Each claw of a pail gripper needs a body that hangs under a deck and carries four fingers. From the claw's axis and the deck's underside, M8 screws come down at ±25 mm along the row and ±90 mm across, round a 100.4 mm hole. An air cylinder sits on the body at z = 9.5 mm, with four M8 screws on a 46.5 mm square in line with the row. Below it, a stem guide of 81.8 mm diameter seats at z = -7. Its 25 mm stem rises to z = 1.5 as the claw opens, and the spider at the stem's foot, 70.5 mm across, works between z = -139 and -184, with a link to each finger. The 32 mm thick fingers stand at 50° to the row and every 90° from there. They pivot on 8 mm shoulder screws with 50 mm shoulders, 49 mm out and 110 mm down, and swing 15° outward. Claws are 300 mm apart; pail lids come up to z = -265. The cylinder pushes with 1,170 N, and a pail weighs 20 kg. 400 a year.

The body is a tube with a wide flange, and light weight counts because the robot carries four of them. Turned from solid, a 220 mm bar would start at about 20 kg for a part under 4 kg. It is therefore sand-cast in aluminium and then turned.

The tube is 120 mm outside and 82 mm inside, and ends at z = -190, well above the lid. Its bore centres the stem guide, and a 100 mm boss centres the body in the deck. Boss, bore and flange are turned, so the guide stands square to the deck and central in its hole.

Four slots, 32.4 mm wide and open at the bottom, guide the fingers and let them swing. Each pivot hole is reamed across its slot, with flat seats for the screw's head and nut. The flange's threads are turned 50° from the slots, which sets the fingers to the row.

The part in build123d (millimetres):

```python
"""Claw body."""

import math
from collections import namedtuple
from build123d import *

DRAFT = 1.5  # degrees, sand castings
STOCK = 4  # on machined faces of castings
CLAW_TURN = 50
CLAW_BODY, CLAW_LENGTH, CLAW_FLANGE, CLAW_RIM = 120, 190, 220, 15
CLAW_BORE, CLAW_ROOF, CLAW_BOSS, CLAW_PILOT = 82, -7, 9.5, 100
FINGER_THICK = 32
FINGER_PIVOT = (49, -110)


def polar(radius, angle, centre=(0, 0)):
    return centre[0] + radius * math.cos(math.radians(angle)), centre[1] + radius * math.sin(math.radians(angle))


def ring(circle, count, start=0.0, centre=(0, 0)):
    return [polar(circle / 2, start + 360 * k / count, centre) for k in range(count)]


def grid(length, width, centre=(0, 0)):
    return [(centre[0] + sx * length / 2, centre[1] + sy * width / 2) for sx, sy in ((-1, -1), (1, -1), (1, 1), (-1, 1))]


def oblong(centre, size, radius):
    return [(x, y, radius) for x, y in grid(size[0] - 2 * radius, size[1] - 2 * radius, centre)]


def contour(circles):
    """The face inside a belt laid anticlockwise round circles (x, y, radius); a negative radius is a hollow."""
    if len(circles) == 1:
        return Face(Wire.make_circle(circles[0][2], Plane(circles[0][:2])))
    following = circles[1:] + circles[:1]
    normals = [math.degrees(math.atan2(b[1] - a[1], b[0] - a[0]) - math.acos((a[2] - b[2]) / math.dist(a[:2], b[:2]))) for a, b in zip(circles, following)]
    edges = []
    for k, (a, b) in enumerate(zip(circles, following)):
        sweep = (normals[k] - normals[k - 1]) % 360 - (360 if a[2] < 0 else 0)
        edges.append(Edge.make_three_point_arc(*(polar(a[2], normals[k - 1] + sweep * share, a) for share in (0, 0.5, 1))))
        edges.append(Edge.make_line(polar(a[2], normals[k], a), polar(b[2], normals[k], b)))
    return Face(Wire(edges))


def slab(circles, foot, top, edge=0, draft=DRAFT, plane=Plane.XY):
    """A contour drawn from foot to top with draft, its top edge rounded."""
    with BuildPart() as piece:
        for level, lean in ((foot, 0), (top, abs(top - foot) * math.tan(math.radians(draft)))):
            with BuildSketch(plane.offset(level)):
                add(contour([(x, y, radius - lean) for x, y, radius in circles]))
        loft(ruled=True)
        if edge:
            fillet(piece.faces().sort_by(Axis(plane.origin, plane.z_dir))[-1 if top > foot else 0].edges(), edge)
    return piece.part


def turned(profile, plane=Plane.XY):
    """A profile of (radius, height) revolved about the plane's normal."""
    with BuildPart() as piece:
        with BuildSketch(Plane(plane.origin, plane.x_dir, -plane.y_dir)):
            with BuildLine():
                Polyline(*profile, close=True)
            make_face()
        revolve(axis=Axis(plane.origin, plane.z_dir))
    return piece.part


def side(up, level=0.0, centre=(0, 0, 0)):
    """The plane of a face that looks along the axis named, at that coordinate."""
    axis, sign = "XYZ".index(up[1]), 1 if up[0] == "+" else -1
    origin = [level if k == axis else centre[k] for k in range(3)]
    return Plane(tuple(origin), (0, 1, 0) if axis == 0 else (1, 0, 0), tuple(sign * (k == axis) for k in range(3)))


PITCH = {3: 0.5, 4: 0.7, 5: 0.8, 6: 1.0, 8: 1.25, 10: 1.5, 12: 1.75, 16: 2.0, 20: 2.5, 24: 3.0}
CLEARANCE = {3: 3.4, 4: 4.5, 5: 5.5, 6: 6.6, 8: 9, 10: 11, 12: 13.5, 16: 17.5, 20: 22, 24: 28}
DRILL_POINT = math.tan(math.radians(31))
Cut = namedtuple("Cut", "kind name up level spots d depth hollow pitch lead cone line corner", defaults=(0, 0, 0, 90, False, 0))


def seat(name, up, level, spots, d, clear=STOCK + 1, hollow=0):
    """A faced circle, or a rectangle if d is two sizes; all is cleared to some height above it."""
    return Cut("seat", name, up, level, spots, d, clear, hollow)


def chamfer_line(cut, depth):
    """The circles that a broken edge runs round, so far under its face."""
    grown = (depth - cut.lead) * (1 if cut.kind == "rim" else -1)
    return [(x, y, radius + grown) for x, y, radius in (oblong((0, 0), cut.d, cut.corner) if cut.corner else [(0, 0, cut.d / 2)])]


def drilled(name, up, level, spots, d, depth, sink=0):
    return Cut("drill", name, up, level, spots, d, depth, 0, 0, sink)


def reamed(name, up, level, spots, d, depth, lead=0.5):
    return Cut("ream", name, up, level, spots, d, depth, 0, 0, lead)


def tapped(name, up, level, spots, d, depth, pitch=0, sink=0):
    return Cut("tap", name, up, level, spots, d, depth, 0, pitch or PITCH[d], sink)


def mouths(cut):
    """The place of each hole of a feature, its z axis out of the metal."""
    axis = "XYZ".index(cut.up[1])
    return [side(cut.up, cut.level, (*spot[:axis], 0, *spot[axis:])).location for spot in cut.spots]


def hollows(cuts):
    """The room that the features take out of a piece."""
    rooms = []
    for cut in cuts:
        if cut.kind == "window":
            room = slab(chamfer_line(cut, 0), 0, -cut.depth, draft=45)
        elif cut.kind == "rim":
            room = slab(chamfer_line(cut, 2 * cut.depth + 0.1), 0, -cut.depth, draft=45) - slab(chamfer_line(cut, cut.depth), -cut.depth, 0, draft=45)
        elif isinstance(cut.d, tuple):
            room = slab(oblong((0, 0), cut.d, min(12, min(cut.d) / 2 - 0.5)), 0, cut.depth, draft=0)
        else:
            r, floor = cut.d / 2, -cut.depth
            mouth = [(0, 0), (r + cut.lead, 0), (r, -cut.lead / math.tan(math.radians(cut.cone / 2)))] if cut.lead else [(0, 0), (r, 0)]
            pilot, end = round((cut.d - cut.pitch) * 20) / 40, floor - 3 * cut.pitch
            room = turned({"seat": [(0, 0), (r, 0), (r, cut.depth), (0, cut.depth)],
                           "bore": [*mouth, (r, floor), (0, floor)],
                           "tap": [*mouth, (r, floor), (pilot, floor), (pilot, end), (0, end - pilot * DRILL_POINT)]}.get(cut.kind, [*mouth, (r, floor), (0, floor - r * DRILL_POINT)]))
        rooms += [place * room for place in mouths(cut)]
    return rooms


def stepped(start, *lands, lead=0.5, inside=False):
    """The line of a shaft or a bore through lands (diameter, height where it ends), with its outer corners chamfered."""
    line, way = [], -1 if inside else 1
    for k, (d, end) in enumerate(lands):
        for height, other, along in ((start, k - 1, 1), (end, k + 1, -1)):
            proud = d and (other not in range(len(lands)) or way * (d - lands[other][0]) > 3 * lead)
            line += [(d / 2 - way * lead, height), (d / 2, height + along * lead)][::along] if proud else [(d / 2, height)]
        start = end
    return line


def lathe_part(outside, inside=None):
    return turned([*outside, *(inside or [(0, outside[0][1]), (0, outside[-1][1])])[::-1]])


CLAW_SCREWS = grid(50, 180)
CYLINDER_HOLES = 46.5  # ISO 21287, bore 50
CYLINDER_SCREWS = ring(CYLINDER_HOLES * math.sqrt(2), 4, 45 - CLAW_TURN)
CLAW_FLANGE_SCREWS = [tuple(Vector(*spot).rotate(Axis.Z, -CLAW_TURN))[:2] for spot in CLAW_SCREWS]
PIVOT_PIN, PIVOT_PIN_LENGTH = 8, 50
CLAW_BODY_LINES = (stepped(-CLAW_LENGTH, (CLAW_BODY, -CLAW_RIM), (CLAW_FLANGE, 0), (CLAW_PILOT, CLAW_BOSS), lead=1),
                   [*stepped(-CLAW_LENGTH, (CLAW_BORE, CLAW_ROOF), (0, CLAW_BOSS), inside=True)[:3], (16, CLAW_ROOF), (16, CLAW_BOSS - 0.5), (16.5, CLAW_BOSS)])
CLAW_BODY_CUTS = [drilled("CYLINDER", "+Z", CLAW_BOSS, CYLINDER_SCREWS, CLEARANCE[8], 23), tapped("FLANGE", "+Z", 0, CLAW_FLANGE_SCREWS, 8, CLAW_RIM + 3)]
for up, hand, beside in (("+X", 1, 1), ("+Y", 1, -1), ("-X", -1, -1), ("-Y", -1, 1)):
    CLAW_BODY_CUTS += [seat("FINGER SLOT", up, hand * 32, [(0, FINGER_PIVOT[1] - 37)], (FINGER_THICK + 0.4, 124), CLAW_BODY / 2 - 32),
                       seat("PIVOT PIN", up, hand * PIVOT_PIN_LENGTH / 2, [(end * FINGER_PIVOT[0], FINGER_PIVOT[1]) for end in (1, -1)], 15, 22),
                       reamed("PIVOT PIN", up, hand * PIVOT_PIN_LENGTH / 2, [(beside * FINGER_PIVOT[0], FINGER_PIVOT[1])], PIVOT_PIN, PIVOT_PIN_LENGTH + 3, 0.3)]

with BuildPart() as body:
    add(lathe_part(*CLAW_BODY_LINES))
    add(hollows(CLAW_BODY_CUTS), mode=Mode.SUBTRACT)

result = body.part
```
